In the over-centre latch of a drone's folding boom, this link joins the hand lever to the boom's root and pulls the two together with about 400 N. Take the lever's 6 mm pivot pin as the datum: with the latch shut, the lever's 5 mm knee pin is at (-30, 0) mm and the root's 5 mm catch pin at (11, -2) mm. The link must then rest on the +y side of the pivot pin, which stops the latch past centre. It works in a lever slot 6.8 mm wide that ends at x = -37.5 mm, and wires pass below y = -10 mm. It turns on both 5 mm pins whenever the boom folds, outdoors in salt air; 1,600 are needed a year.

A straight link would run through the pivot pin, so this one bows over it. A flat on the underside, 3 mm above the pin's centre, lands on the pin and forms the stop.

The bow costs bending. The pull passes about 7.7 mm from the middle of the section, which is 6.5 mm high and 6.35 mm thick. That makes 400 × 7.7 / 44.7 = 69 MPa, plus 10 MPa of direct tension. 7075-T6 plate carries this with a wide margin.

The thickness leaves 0.2 mm on each side in the slot. The outline is laser-cut. A laser edge is too rough for a pivot, so the eyes are drilled and reamed to 5.05 mm. Bare 7075 would pit in salt air and wear on the pins, so the link is then hard-anodised with a 20 µm film. Half the film stands proud of the metal, which closes each eye by 0.02 mm to the model's 5.03 mm. About 3 mm of metal stays round each eye. Radii of 12 and 4 mm inside the bow keep the stress from peaking there.

The model, in CadQuery:

```python
"""Latch link. Bowed round the stop pin, which is its origin."""

import cadquery as cq

PIN_D = 6
PIN_Y = 11
PIN_PLAY = 0.03
KNEE_R = 30
CATCH_AT = (11, 9)
CATCH_D = 5
LEVER_EYE = 5.5
LINK_T = 6.35
LINK_W = 6.5


def outline(*corners):
    """A polygon; a third number rounds that corner."""
    points = [c[:2] for c in corners]
    s = cq.Sketch().polygon(points + points[:1])
    for c in corners:
        if len(c) > 2:
            s = s.vertices(cq.selectors.NearestToPointSelector((c[0], c[1], 0))).fillet(c[2]).reset()
    return s


LINK_EYES = [(-KNEE_R, 0), (CATCH_AT[0], CATCH_AT[1] - PIN_Y)]  # from the stop pin

r, (x, y), seat = LEVER_EYE, LINK_EYES[1], PIN_D / 2
result = (
    cq.Workplane("XY")
    .placeSketch(
        outline(
            (-KNEE_R - r, -r, 5),
            (2 - KNEE_R, -r, 8),
            (-8, seat, 12),
            (x - r, seat, 4),
            (x - r, y - r, 5.4),
            (x + r, y - r, 5.4),
            (x + r, 1, 6),
            (7, seat + LINK_W, 10),
            (-8, seat + LINK_W, 30),
            (-KNEE_R - r, 4.6, 5),
        )
    )
    .extrude(LINK_T)
    .faces(">Z")
    .workplane(origin=(0, 0, LINK_T))
    .pushPoints(LINK_EYES)
    .hole(CATCH_D + PIN_PLAY)
)
```
